Please design the fixed, upright axle for a 92 mm wheel at the end of a robot's arm. Heights are in mm from the floor of the socket in which it stands. The socket is 15 across and 10.7 deep, in printed plastic, with an M4 thread in the middle of its floor. Two 6802 bearings (15 x 24 x 5, inner rings 17.9 outside) are pressed into the wheel and sit at 11 to 16 and 27 to 32. A drive piece turns above 32.3, so nothing may reach that high. The wheel must stay on when the robot is lifted or turned over. Knocks on fences put about 160 N sideways on the wheel, at 27. 200 a year.

The bearings' bore sets the diameter, and strength follows easily. 160 N acts 16 mm above the socket's rim, which makes 2.6 N m, or 8 MPa in a 15 mm section. Aluminium 6061 is ample, light and quick to turn.

The seats are 14.98 mm, so the rings slide on by hand. Between them stands a 17.4 mm collar from 16.3 to 27 mm. The upper bearing rests on it and carries the wheel. If the wheel is lifted, the lower bearing meets the collar after 0.3 mm, so the wheel can't come off. The collar stays within the inner rings' 17.9 mm and never rubs the outer ones.

A 4.3 mm bore takes a long M4 screw into the socket's floor. Its head sinks into a 7.5 mm counterbore and stays below the axle's top at 31.7 mm. Both seats are turned in one chucking, so they run true.

The part in FreeCAD (millimetres):

```python
"""Tip axle. The socket's floor, from which the brief counts heights, is at z = 38.5 here."""

import FreeCAD as App
import Part
from FreeCAD import Vector

UP = Vector(0, 0, 1)
PLAY = 0.3
TIP_WHEEL_Z = (49.5, 81)
BEARING = (15, 24, 5)
BEARING_Z = (TIP_WHEEL_Z[0], 65.5)
BEARING_TOP, END_PLAY = BEARING_Z[1] + BEARING[2], 0.3
TIP_AXLE_D, TIP_AXLE_Z, COLLAR_D, TIP_AXLE_BORE, TIP_AXLE_SINK = BEARING[0] - 0.02, 38.5, 17.4, 4.3, (7.5, 66)


def disc(d, z0, z1):
    return Part.makeCylinder(d / 2, z1 - z0, Vector(0, 0, z0))


def turned(points):
    corners = [Vector(x, 0, z) for x, z in points]
    face = Part.Face(Part.makePolygon(corners + corners[:1]))
    return face.revolve(Vector(0, 0, 0), UP, 360)


def solid_of(profile):
    return [(0, profile[0][1]), *profile, (0, profile[-1][1])]


COLLAR_Z = (BEARING_Z[0] + BEARING[2] + END_PLAY, BEARING_Z[1])
TIP_AXLE_PROFILE = [(TIP_AXLE_D / 2 - 0.5, TIP_AXLE_Z), (TIP_AXLE_D / 2, TIP_AXLE_Z + 0.5), (TIP_AXLE_D / 2, COLLAR_Z[0]), (COLLAR_D / 2, COLLAR_Z[0]),
                    (COLLAR_D / 2, COLLAR_Z[1]), (TIP_AXLE_D / 2, COLLAR_Z[1]), (TIP_AXLE_D / 2, BEARING_TOP - 0.8), (TIP_AXLE_D / 2 - 0.5, BEARING_TOP - PLAY)]

part = turned(solid_of(TIP_AXLE_PROFILE))
part = part.cut(disc(TIP_AXLE_BORE, TIP_AXLE_Z, BEARING_TOP))
part = part.cut(disc(*TIP_AXLE_SINK, BEARING_TOP))

result = part.removeSplitter()
Part.show(result)
```
